We need a holder for an echo sounder head beside a boat's float, 40 a year. It must kick up when it hits a stone.

The datum is the axis of an M5 bolt running athwartships, 52 mm above the water and 90 mm above the keel. A 20 mm rubber washer grips the holder with 2 N m. The bolt leaves up to 11 mm for its thickness. A lug on the bracket has faces 10 mm ahead of the axis and 10 mm below it; they stop the holder hanging down and swung 90° aft. On that side the float's skin comes within 8 mm of the holder's inner face.

The head is a puck, 30 mm across and 18 mm high, with its face down and its cable on top. The face should sit about 30 mm under water for shoals and at least 75 mm for chop, with steps between. In the shoal setting nothing may reach below the keel.

Four 5.3 mm holes, 15 mm apart, set the depth. With the bolt in the lowest hole the face is 84 mm below it, or 32 mm under water; the top hole gives 77 mm.

The strut is 20 mm wide, so its edges meet the lug's faces 10 mm from the bolt; with the bolt in the top hole, only the hanging stop works. It is 8 mm thick. At the bolt hole, 2 N m makes about 4 MPa.

The head glues into a 30.3 mm cup with an oval outline, 37 x 64 mm, to ease the flow. The cup stands only 3.5 mm past the strut toward the float. An 8 mm hole in its roof lets the cable out.

A 35° ramp in front lifts the shoe over stones, and two skids 3 mm deep keep gravel off the face. They end 87 mm below the bolt, above the keel. The gap between them is open at both ends, so air can escape.

Cup, ramp and strut print as one piece in PA12, without tooling.

The model, in CadQuery:

```python
"""Transducer shoe. About its pivot: a strut with a hole for each depth, and a faired cup whose ramp and two skids keep the ground off the transducer's face."""

import math
import cadquery as cq

PIVOT_D = 5
STRUT_W = 20
STRUT_T = 8
DEPTH_STEP = 15
DEPTHS = 4
SOUNDER_D, SOUNDER_H, SOUNDER_DROP, SOUNDER_OUT, SHOE, SKID_H, SKID_GAP, SHOE_RAMP = 30, 18, 84, 15, (18.5, 32, 22), 3, 26, 35


def sin(degrees):
    return math.sin(math.radians(degrees))


def cos(degrees):
    return math.cos(math.radians(degrees))


sole, (wide, long, high) = -SOUNDER_DROP - SKID_H, SHOE
top = (DEPTHS - 1) * DEPTH_STEP
bottom = -SOUNDER_DROP + high - 1

cup = cq.Workplane("XY", origin=(-SOUNDER_OUT, 0, sole)).ellipse(wide, long).extrude(SKID_H + high)
ramp = (
    cq.Workplane("YZ", origin=(0, -SOUNDER_D / 2 - 2, sole))
    .polyline([(0, 0), (-long * cos(SHOE_RAMP), long * sin(SHOE_RAMP)), (-long, 0)])
    .close()
    .extrude(3 * wide, both=True)
)
strut = (
    cq.Workplane("YZ")
    .moveTo(-STRUT_W / 2, bottom)
    .lineTo(-STRUT_W / 2, top)
    .threePointArc((0, top + STRUT_W / 2), (STRUT_W / 2, top))
    .lineTo(STRUT_W / 2, bottom)
    .close()
    .pushPoints([(0, k * DEPTH_STEP) for k in range(DEPTHS)])
    .circle(PIVOT_D / 2 + 0.15)
    .extrude(-STRUT_T)
)

face = cq.Workplane("XY", origin=(-SOUNDER_OUT, 0, -SOUNDER_DROP))
shoe = (
    cup.cut(ramp)
    .union(strut)
    .cut(face.rect(SKID_GAP, 2 * long + 2).extrude(-SKID_H))  # open fore and aft, so that no air stays under the face
    .cut(face.circle(SOUNDER_D / 2 + 0.15).extrude(SOUNDER_H, both=True))
    .cut(face.circle(4).extrude(high))  # the cable's way
)

result = shoe
```
